This plate is the floor frame of a mobile lifting arm, and everything stands on it or hangs under it. From its centre, the column's 500 mm square foot takes eight M16 screws on a 225 mm grid, with none in the middle. Four 50 mm wide outrigger bars lie on top along the diagonals, each with M16 screws at radii of 560 and 645 mm and a foot at 840 mm. Castor plates of 85 x 100 mm sit underneath at ±445 mm both ways, with M8 screws 60 x 80 mm apart, and two push handle pads sit on top at x = 455, y = ±252 mm, with M8 screws on 60 mm squares. Near tipping, two feet carry the whole 7 kN at 594 mm from the centre line. It works indoors; 60 are needed a year.

The castor plates set the size: their outer edges lie 495 mm from the centre, so the plate is 1,000 mm square.

I use 20 mm S235. At the edge of the column's foot the worst moment is 7 kN × (594 − 250) mm = 2.4 kN m. Over a section modulus of 66,700 mm³ that is 36 MPa. With the arm over a corner, the same 7 kN × 594 mm is held by one foot at 840 mm, which then carries 4.95 kN. Across that corner, at the inner outrigger screw, 4.95 kN × 280 mm on 18,500 mm³ gives about 75 MPa, so strength would allow less. The thickness gives the M16 threads 1.25 diameters of depth without nuts underneath, where the castors swivel. It also puts about 157 kg low down, which helps against tipping.

The outline and the M16 holes, 14 mm before tapping, are laser cut in one setting. The M8 holes need 6.8 mm, which is too small to laser cut cleanly through 20 mm, so the laser only marks their centres and they are drilled. All 40 holes are then tapped: 16 at M16 and 24 at M8. There is no machined face. The corners have a 5 mm radius.

The model, in CadQuery:

```python
"""Base plate."""

import math
import cadquery as cq

BASE_W = 1000
BASE_T = 20
CORNERS = (45, 135, 225, 315)
OUTRIGGER_SCREWS = (560, 645)
CASTOR_AT, CASTOR_HOLES = 445, (60, 80)
CASTORS = {(-1, -1): 10, (-1, 1): 0, (1, -1): 190, (1, 1): 180}  # corner: how its fork stands
PUSH_X = 455
PUSH_W = 504
PUSH_PAD_HOLES = 60
COLUMN_SCREW_GRID = 225


def sin(angle):
    return math.sin(math.radians(angle))


def cos(angle):
    return math.cos(math.radians(angle))


def polar(radius, *angles):
    return [(radius * cos(a), radius * sin(a)) for a in angles]


def grid(x, y):
    return [(i * x / 2, j * y / 2) for i in (-1, 1) for j in (-1, 1)]


COLUMN_SCREWS = [(i * COLUMN_SCREW_GRID, j * COLUMN_SCREW_GRID) for i in (-1, 0, 1) for j in (-1, 0, 1) if i or j]
CASTOR_SCREWS = [(i * CASTOR_AT + x, j * CASTOR_AT + y) for i, j in CASTORS for x, y in grid(*CASTOR_HOLES)]
PUSH_SCREWS = [(PUSH_X + x, side * PUSH_W / 2 + y) for side in (-1, 1) for x, y in grid(PUSH_PAD_HOLES, PUSH_PAD_HOLES)]
OUTRIGGER_SPOTS = [spot for r in OUTRIGGER_SCREWS for spot in polar(r, *CORNERS)]


plate = (
    cq.Workplane("XY")
    .rect(BASE_W, BASE_W)
    .extrude(BASE_T)
    .edges("|Z")
    .fillet(5)
    .faces(">Z")
    .workplane(origin=(0, 0, BASE_T))
    .pushPoints(COLUMN_SCREWS + OUTRIGGER_SPOTS)
    .hole(16)
    .pushPoints(CASTOR_SCREWS + PUSH_SCREWS)
    .hole(8)
)

result = plate
```
